This piece ends a robot arm, and customers bolt their tools to it. The front face is zero; minus goes into the arm.

- Front: ISO 9409-1-50-4-M6, that is a Ø63 h8 rim, a Ø31.5 H7 recess, four M6 on Ø50 and a Ø6 H7 dowel hole on the same circle.
- A cable collar clamps round the Ø63 rim, from −17 to −1.
- Behind: the arm's end ring has its face at −26, a bore of Ø62, an outside of Ø86 and six M4 threads on Ø73, 60° apart.
- Wires loop forward to −14, within 15 mm of the axis. Two leads stand further out: 21 mm from the axis at −23, and 22 mm at −26. A printed holder and a circuit board stand behind −31.

A 10 kg tool has its centre 110 mm out and pushes with 50 N at 182 mm: about 20 N·m at rest. Tools are changed often. The joint must keep out wet dust, to IP67. 100 a year.

Frequent tool changes wear threads and locating edges, so this is steel, C45. It is turned, drilled and nickel plated against the wet.

The standard fixes the front. The Ø63 rim is 18 mm long, which gives the collar its full 16 mm. Behind it a disc of Ø84, 8 mm thick, takes six M4 screws with sunk heads, clear of the tool.

A spigot of Ø61.9 enters the end ring by 5 mm and centres the flange. It carries an O-ring in a groove, so the seal does not depend on how the faces meet.

Inside, the flange is hollow: Ø54 at the back, narrowing to Ø38, up to −10. The wires get 4 mm of air in front, and 4 mm of steel remain behind the recess. Where the M6 threads stand, the wall is 19 mm thick, and their holes end about 5 mm short of the hollow's slope. Beside them, 3 mm of steel remain to the Ø38 part. The thinnest steel is the disc's edge outside the M4 heads: 1.5 mm, which bears no load.

CAD program (FreeCAD, mm):

```python
"""Tool flange."""

import math
import FreeCAD as App
import Part
from FreeCAD import Vector

PILOT = 0.05  # what the spigot is smaller than the end ring's bore, on the radius
CORNERS = (45, 135, 225, 315)
PITCH = {2.5: 0.45, 3: 0.5, 4: 0.7, 5: 0.8, 6: 1, 8: 1.25, 12: 1.75}
CLEAR = {2.5: 2.9, 3: 3.4, 4: 4.5, 5: 5.5, 6: 6.6, 8: 9, 12: 13.5}
HEADS = {2.5: 4.5, 3: 5.5, 4: 7, 5: 8.5, 6: 10, 8: 13, 12: 18}


# Round things are given by their radius.
class TEACH:
    end = -26
    bore = 31
    screws = 36.5


class TOOL_FLANGE:
    radius = 42
    rim = 31.5
    recess = 15.75
    recess_depth = 6
    screws = 25
    disc = 8


def polar(radius, angles, z=0):
    out = App.Placement(Vector(radius, 0, z), App.Rotation())
    return [App.Placement(Vector(0, 0, 0), App.Rotation(Vector(0, 0, 1), a)) * out for a in angles]


def broken(points, edge=0.4):
    """A half section (radius, height) with its square outside corners chamfered; a third number is that corner's own chamfer."""
    area = sum(a[0] * b[1] - b[0] * a[1] for a, b in zip(points, points[1:] + points[:1]))
    out = []
    for before, here, after in zip(points[-1:] + points[:-1], points, points[1:] + points[:1]):
        p = Vector(here[0], here[1], 0)
        u, v = Vector(before[0], before[1], 0) - p, Vector(after[0], after[1], 0) - p
        size = here[2] if len(here) > 2 else min(edge, round(0.35 * min(u.Length, v.Length), 1))
        u.normalize()
        v.normalize()
        if size and p.x > 0 and abs(u.dot(v)) < 0.3 and v.cross(u).z * area > 0:
            for w in (u, v):
                q = p + w * size
                out.append((q.x, q.y))
        else:
            out.append(here[:2])
    return out


def section(points, edge=0.4):
    """The face that a turned piece is revolved from."""
    corners = [Vector(r, 0, z) for r, z in broken(points, edge)]
    return Part.Face(Part.makePolygon(corners + corners[:1]))


def spun(points, edge=0):
    return section(points, edge).revolve(Vector(0, 0, 0), Vector(0, 0, 1), 360)


def drilled(d, depth):
    """A blind hole from z = 0 down, with the point of a 140 degree drill."""
    return spun([(0, 0), (d / 2, 0), (d / 2, -depth), (0, -depth - 0.182 * d)])


def tapped(d, engaged):
    """A blind thread for a screw that goes in so far."""
    pitch = PITCH[d]
    thread, core = round(engaged + 1.5 * pitch + 0.3, 1), round((d - pitch) * 10 + 0.01) / 10
    depth = round(thread + 2 * pitch, 1)
    return spun([(0, 0), (d / 2, 0), (d / 2, -thread), (core / 2, -thread), (core / 2, -depth), (0, -depth - 0.182 * core)])


def counterbored(d, sunk, depth):
    head = math.ceil(HEADS[d] + 0.5) / 2
    return spun([(0, 0), (head, 0), (head, -sunk), (CLEAR[d] / 2, -sunk), (CLEAR[d] / 2, -depth), (0, -depth)])


def cut(shape, tool, places):
    return shape.cut([tool.transformed(p.toMatrix()) for p in places])


def o_ring_groove(bore, z):
    """The corners of a groove in a spigot, from its lower side up, for a cord of 1.5."""
    return [(bore, z - 1, 0), (bore - 1.2, z - 1), (bore - 1.2, z + 1), (bore, z + 1, 0)]


def tool_flange_section():
    f, end, spigot = TOOL_FLANGE, TEACH.end, TEACH.bore - PILOT
    return [(0, -10), (19, -10), (19, end + 9), (TEACH.bore - 4, end + 6), (TEACH.bore - 4, end - 5), (spigot, end - 5), *o_ring_groove(spigot, end - 2.5), (spigot, end), (f.radius, end),
            (f.radius, end + f.disc), (f.rim - 0.01, end + f.disc), (f.rim - 0.01, 0), (f.recess + 0.005, 0), (f.recess + 0.005, -f.recess_depth), (0, -f.recess_depth)]


f = TOOL_FLANGE
part = spun(tool_flange_section(), edge=0.4)
part = cut(part, counterbored(4, 4, f.disc), polar(TEACH.screws, range(0, 360, 60), TEACH.end + f.disc))
part = cut(part, tapped(6, 9), polar(f.screws, CORNERS))
part = cut(part, drilled(6.01, 9), polar(f.screws, [0]))

result = part
Part.show(result)
```
